A pallet truck's load roller turns on a fixed axle between two carriage plates. The truck has four of these, so 800 axles are needed a year.

Measured from the roller's middle along the axle:

- The carriage plates are 8 mm steel, from 50 to 58 mm on each side, with reamed 16 mm holes. The axle must hold them together and 100 mm apart, without screws.
- The roller is 96 mm wide and has a 6204 bearing (20 × 47 × 14) at each end, from 33 to 47 mm.
- Other parts slide past the plates' outer faces with 0.5 mm of play, so nothing may stand proud there.
- Load: 3.2 kN, and 6.4 kN for a moment when one roller of a pair carries both shares at a step.
- Floor dust and some damp.

With 6.4 kN on the roller, each bearing passes on 3.2 kN, 14 mm from the middle of its plate. That is 45 N·m, or 57 MPa in a 20 mm shaft, so C45 is ample without hardening. The diameters follow from the joints.

The middle is 25 mm thick and 66 mm long, and its shoulders set the inner rings at 33 mm. The bearing seats are 20.01 mm, a light press fit. The axle stands still and the outer rings turn, so it is the outer rings that must be tight in the roller. The inner rings could slide on, but the light press keeps them from creeping and wearing their seats.

At 50 mm the axle steps down to 16.04 mm. The step is a shoulder that holds the plates 100 mm apart, and the 0.04 mm of interference keeps them on, so no nut or clip is needed. Each end stops 0.3 mm inside the plate's outer face.

Both ends are alike, so the axle fits either way round. It is turned from both ends, with half-millimetre leads for pressing, and blackened.

The model, in CadQuery:

```python
"""Roller axle."""

import cadquery as cq

ROLLER_W = 96
BOGIE_IN = 50
BOGIE_T = 8
AXLE_END = 16
ROLLER_BEARING = (20, 47, 14)  # 6204
ROLLER_SEAT = ROLLER_W / 2 - 1 - ROLLER_BEARING[2]


def end_to_end(half):
    """A turned profile that is alike at both ends."""
    return [*half, *((r, -z) for r, z in half[::-1])]


seat, end, out = ROLLER_BEARING[0] / 2 + 0.005, AXLE_END / 2 + 0.02, BOGIE_IN + BOGIE_T - 0.3
axle = (
    cq.Workplane("XZ")
    .polyline(end_to_end([
        (0, -out),
        (end - 0.5, -out),
        (end, 0.5 - out),
        (end, -BOGIE_IN),
        (seat - 0.5, -BOGIE_IN),
        (seat, 0.5 - BOGIE_IN),
        (seat, -ROLLER_SEAT),
        (12.5, -ROLLER_SEAT),
    ]))
    .close()
    .revolve(360, (0, 0), (0, 1))
)

result = axle
```
